In a small sensor turret, this piece closes the housing from below and holds the drive motor and the plug; 50,000 a year. All places are from the turret's axis, y aft and z up from its seat: the housing is 29.4 mm wide inside and offers posts for 1.4 mm screws at (±7, 9.5) and (0, −17) that end at z 4.9, the rear two with a 0.8 mm circuit board under them that reaches forward to y −5.2. The gear motor, 6 mm across, stands upright at (0, −9.6) from z −7.2 to 7.8 and turns against 10 mN m at most; round it the seat has a slot, 15.4 mm across and 9 mm fore and aft, which its leads share; a plug of 9 × 2.6 mm goes through at (0, 17), a sensor lead comes down the axis and is plugged up into the board at (−1.4, 7.6), and the housing's side tabs bend inward between y −7.2 and 3.8.

Everything here is located from one plate, so I mould it in ABS, 1.2 mm thick, with all its sleeves, posts and windows formed in one pull.

The motor decides the shape. A bare plate would hold it over 1.2 mm and let it lean, which would spoil the gear mesh, so a sleeve reaches above and below the plate and grips 6.5 mm of it. Its bore narrows from 6.2 to about 6.1 mm, and glue takes the 10 mN m.

Two posts clamp the circuit board against the housing, and the third is 0.8 mm taller, since no board lies there. The same three screws therefore hold floor and board.

The sides are cut back beside the spring tabs to let them give. One window fits the plug, a larger one lets the sensor's lead out and back up to the board, and a small hole passes the motor's leads. The front is cut flat, which keeps the mark of the gate off the housing.

The part in FreeCAD (millimetres):

```python
"""Turret floor. x and y are from the turret's axis; its seat, z 0 in the brief, is at z = 65.8 here."""

from math import radians, sqrt, tan
import FreeCAD as App
import Part
from FreeCAD import Vector


def both(*points):
    """The points, each with its mirror image on the right side."""
    return [(side * p[0], *p[1:]) for p in points for side in SIDES]


SIDES = (1, -1)  # left, right
WALL = 1.2
SMALL_CLEAR = 1.6
SMALL_BOSS = 3.3
BASE_HALF = 16
BASE_FRONT = -25
BASE_BACK = 21.5
BASE_CORNER = 8
TAB = (-7.2, 3.8)
MODULE = 0.4
PINION_TEETH = 12
WHEEL_TEETH = 36
FLOOR_FRONT = BASE_FRONT + WALL + 0.8  # a flat keeps the vestige of the floor's gate off the base
PINION_AT = (0, -MODULE * (PINION_TEETH + WHEEL_TEETH) / 2)
TURRET_FLOOR, TURRET_BOARD_Z, TURRET_SCREWS = 67.7, 69.9, both((7, 9.5)) + [(0, -17)]
GEARMOTOR_D = 6
MOTOR_WAY = (6.2, PINION_AT[1])
LASER_PLUG = (-1.4, 7.6)
TURRET_PLUG_AT, TURRET_PLUG = (0, 17), (9, 2.6)
BOARD = 0.8


def oblong(x0, x1, y0, y1, start, end, radius=0.0):
    """A block from one level to another, its upright edges rounded by the radius."""
    block = Part.makeBox(abs(x1 - x0), abs(y1 - y0), end - start, Vector(min(x0, x1), min(y0, y1), start))
    if radius:
        middle = (start + end) / 2
        block = block.makeFillet(radius, [e for e in block.Edges if abs(e.CenterOfMass.z - middle) < 0.01
                                          and e.BoundBox.ZLength > 0.1])
    return block


def centred(width, length, start, end, at=(0, 0)):
    return oblong(at[0] - width / 2, at[0] + width / 2, at[1] - length / 2, at[1] + length / 2, start, end)


def post(places, d, start, end, draft=0.0):
    """Round bosses or holes, d across at the start."""
    way, length = Vector(0, 0, 1 if end > start else -1), abs(end - start)
    feet = [Vector(p[0], p[1], start) for p in places]
    if draft:
        return [Part.makeCone(d / 2, d / 2 - length * tan(radians(draft)), length, foot, way) for foot in feet]
    return [Part.makeCylinder(d / 2, length, foot, way) for foot in feet]


def base_plan(inset, z):
    r = BASE_HALF - inset
    waist = BASE_FRONT + BASE_HALF
    back = BASE_BACK - inset
    corner = BASE_CORNER - inset
    k = corner * (1 - sqrt(0.5))  # from the sharp corner to the middle of its arc, in x and in y
    edges = [
        Part.Arc(Vector(-r, waist, z), Vector(0, BASE_FRONT + inset, z), Vector(r, waist, z)),
        Part.LineSegment(Vector(r, waist, z), Vector(r, back - corner, z)),
        Part.Arc(Vector(r, back - corner, z), Vector(r - k, back - k, z), Vector(r - corner, back, z)),
        Part.LineSegment(Vector(r - corner, back, z), Vector(corner - r, back, z)),
        Part.Arc(Vector(corner - r, back, z), Vector(k - r, back - k, z), Vector(-r, back - corner, z)),
        Part.LineSegment(Vector(-r, back - corner, z), Vector(-r, waist, z)),
    ]
    return Part.Face(Part.Wire([e.toShape() for e in edges]))


top = TURRET_FLOOR + WALL
floor = base_plan(WALL + 0.25, TURRET_FLOOR).extrude(Vector(0, 0, WALL))
floor = floor.common(oblong(-BASE_HALF, BASE_HALF, FLOOR_FRONT, BASE_BACK, TURRET_FLOOR - 1, top + 1))
for side in SIDES:  # room for the tabs to give
    floor = floor.cut(oblong(side * (BASE_HALF - WALL - 1), side * BASE_HALF, TAB[0] - 1, TAB[1] + 1, TURRET_FLOOR, top))
floor = floor.fuse(post(TURRET_SCREWS[:2], SMALL_BOSS + 0.3, top, TURRET_BOARD_Z))
floor = floor.fuse(post(TURRET_SCREWS[2:], SMALL_BOSS + 0.3, top, TURRET_BOARD_Z + BOARD))
floor = floor.cut(post(TURRET_SCREWS, SMALL_CLEAR, TURRET_FLOOR, TURRET_BOARD_Z + BOARD))
floor = floor.fuse(post([PINION_AT], GEARMOTOR_D + 2.3, top, top + 2.8, 1))
floor = floor.fuse(post([PINION_AT], GEARMOTOR_D + 2.3, TURRET_FLOOR, TURRET_FLOOR - 2.5, 1))
floor = floor.cut(post([PINION_AT], GEARMOTOR_D + 0.2, TURRET_FLOOR - 2.5, top + 2.8, 0.6))
floor = floor.cut(centred(TURRET_PLUG[0] + 0.1, TURRET_PLUG[1] + 0.1, TURRET_FLOOR, top, at=TURRET_PLUG_AT))
x, y = LASER_PLUG  # through this window the laser's lead comes out of the spindle and is plugged to the board
floor = floor.cut(oblong(x - 3.4, x + 3.4, -3, y + 2.6, TURRET_FLOOR, top, 0.8))
floor = floor.cut(post([MOTOR_WAY], 1.8, TURRET_FLOOR, top))

result = floor.removeSplitter()
Part.show(result)
```
